Two endless tracks carry a 0.5 kg robot over smooth floors, carpet and ramps of 30°. It steers by skidding, so the tracks are also dragged sideways.

Each runs on two driven wheels, 96.9 mm apart, with axles 14.9 mm above the floor and no tensioner. A wheel is 20.3 mm wide. It has two drums of 22.8 mm diameter, with ten ribs, 1.3 mm wide, rising to 24.4 mm. The groove between the drums is 7.7 mm wide at the top and 6.4 mm at its floor, which is 17.2 mm in diameter. Each wheel can stall at 0.055 N m. The track must stay within the wheel's width and go on by hand. Make 2,000 a year.

Grip and stretch both point to rubber, moulded as a closed loop. The pitch comes first. Twelve pitches between the axles make 8.075 mm, and ten of them round a wheel put the middle of the band at a radius of 12.85 mm. A 1.2 mm band then just clears the wheel's ribs. Thirteen pitches would sink it into them, and eleven would leave 0.3 mm for the tread.

Each of the 34 pitches has a tread bar outside, and a drive rib and a guide lug inside. The lug has about 0.5 mm of play on each side in the groove and holds the track on in a skid turn.

With no tensioner, I mould the loop 1 mm short per strand, for about 1.3 N. The mould parts at mid-width. Lugs narrow and bars fall by 0.45 mm from there toward the edges, so both halves draw. The track is 19.4 mm wide.

CAD program (FreeCAD, mm):

```python
"""Track. The loop at its moulded length, lying in the xy plane."""

import math
import FreeCAD as App
import Part
from FreeCAD import Vector

WHEELBASE = 96.9
TRACK_H = 29.8
AXLE_Z = TRACK_H / 2
DRUM_R = 11.4
WHEEL_RIBS = 10
TRACK_W = 19.4
BAND_T = 1.2
STRAIGHT_PITCHES = 12
BAR_W, BAR_TIP_W, BAR_CROWN = 3.5, 2.8, 0.45
DRIVE_RIB_W, DRIVE_RIB_TIP_W = 1.8, 1.2
FLUTES, FLUTE_PITCH, FLUTE_D, FLUTE_DEPTH = 4, 1.4, 1.0, 0.15  # across the band, between two drive ribs
TRACK_SHORT = 1.0  # moulded small all round: 1% of stretch is 1.3 N a strand at 70 Shore A
LUG_W, LUG_TIP_W, LUG_H, LUG_T = 7.0, 3.0, 3.3, 2.6
TRACK_CENTRES = WHEELBASE - TRACK_SHORT
PITCH_R = WHEEL_RIBS * WHEELBASE / STRAIGHT_PITCHES / math.tau
TRACK_GRIP = PITCH_R * TRACK_SHORT / WHEELBASE
BAND_R = PITCH_R - TRACK_GRIP - BAND_T / 2
Z = Vector(0, 0, 1)


def track_place(pitches):
    """So many pitches round the loop, with its x pointing out of the loop and its origin on the centre line of the axles."""
    half, along = divmod(pitches, STRAIGHT_PITCHES + WHEEL_RIBS / 2)
    straight, curved = min(along, STRAIGHT_PITCHES), max(along - STRAIGHT_PITCHES, 0)
    turn = App.Placement(Vector(0, 0, 0), App.Rotation(Z, 180 * half))
    x = TRACK_CENTRES * (straight / STRAIGHT_PITCHES - 0.5)
    return turn * App.Placement(Vector(x, 0, 0), App.Rotation(Z, 90 - 360 * curved / WHEEL_RIBS))


def across(points):
    """A polygon in x and y, extruded over the width of the track."""
    corners = [Vector(x, y, -TRACK_W / 2) for x, y in points]
    return Part.Face(Part.makePolygon(corners + corners[:1])).extrude(Vector(0, 0, TRACK_W))


def slot(r):
    """A round-ended block about both axles, over the width of the track."""
    c, z = TRACK_CENTRES / 2, -TRACK_W / 2
    wire = Part.Wire([
        Part.LineSegment(Vector(-c, -r, z), Vector(c, -r, z)).toShape(),
        Part.Arc(Vector(c, -r, z), Vector(c + r, 0, z), Vector(c, r, z)).toShape(),
        Part.LineSegment(Vector(c, r, z), Vector(-c, r, z)).toShape(),
        Part.Arc(Vector(-c, r, z), Vector(-c - r, 0, z), Vector(-c, -r, z)).toShape(),
    ])
    return Part.Face(wire).extrude(Vector(0, 0, TRACK_W))


middle, face, tip = BAND_R + BAND_T / 2, BAND_R + BAND_T, DRUM_R - TRACK_GRIP
pitches = range(2 * STRAIGHT_PITCHES + WHEEL_RIBS)
flutes = [(k - (FLUTES - 1) / 2) * FLUTE_PITCH * STRAIGHT_PITCHES / TRACK_CENTRES for k in range(FLUTES)]

# Tread bar, crowned across the track
bar = across([(middle, -BAR_W / 2), (face, -BAR_W / 2), (AXLE_Z, -BAR_TIP_W / 2), (AXLE_Z, BAR_TIP_W / 2), (face, BAR_W / 2), (middle, BAR_W / 2)])
start, end = Vector(AXLE_Z - BAR_CROWN, -BAR_W, -TRACK_W / 2), Vector(AXLE_Z - BAR_CROWN, -BAR_W, TRACK_W / 2)
crown = Part.Arc(start, Vector(AXLE_Z, -BAR_W, 0), end).toShape()
sides = Part.makePolygon([end, Vector(middle, -BAR_W, TRACK_W / 2), Vector(middle, -BAR_W, -TRACK_W / 2), start])
bar = bar.common(Part.Face(Part.Wire([crown] + sides.Edges)).extrude(Vector(0, 2 * BAR_W, 0)))

# Drive rib
rib = across([(tip, -DRIVE_RIB_TIP_W / 2), (BAND_R, -DRIVE_RIB_W / 2), (middle, -DRIVE_RIB_W / 2), (middle, DRIVE_RIB_W / 2), (BAND_R, DRIVE_RIB_W / 2), (tip, DRIVE_RIB_TIP_W / 2)])

# Guide lug
flank = [(middle, LUG_W / 2), (BAND_R - LUG_H / 2, LUG_W / 2 - 0.3), (BAND_R - LUG_H, LUG_TIP_W / 2)]
corners = [Vector(r, -LUG_T / 2, z) for r, z in flank + [(r, -z) for r, z in reversed(flank)]]
lug = Part.Face(Part.makePolygon(corners + corners[:1])).extrude(Vector(0, LUG_T, 0))
# Only the edges through its thickness are centred on y = 0
lug = lug.makeFillet(LUG_T / 2, [e for e in lug.Edges if abs(e.CenterOfMass.y) < 1e-6 and e.CenterOfMass.x < BAND_R])

cleat = bar.multiFuse([rib, lug]).removeSplitter()

# Half a turn keeps the seam of each flute out of the band
flute_place = App.Placement(Vector(BAND_R + FLUTE_DEPTH - FLUTE_D / 2, 0, -TRACK_W / 2), App.Rotation(Z, 180))
cutter = Part.makeCylinder(FLUTE_D / 2, TRACK_W)
band = slot(face).cut(slot(BAND_R))
band = band.cut([cutter.transformed((track_place(k + flute) * flute_place).toMatrix()) for k in pitches for flute in flutes])
track = band.multiFuse([cleat.transformed(track_place(k + 0.5).toMatrix()) for k in pitches]).removeSplitter()

result = track
Part.show(result)
```
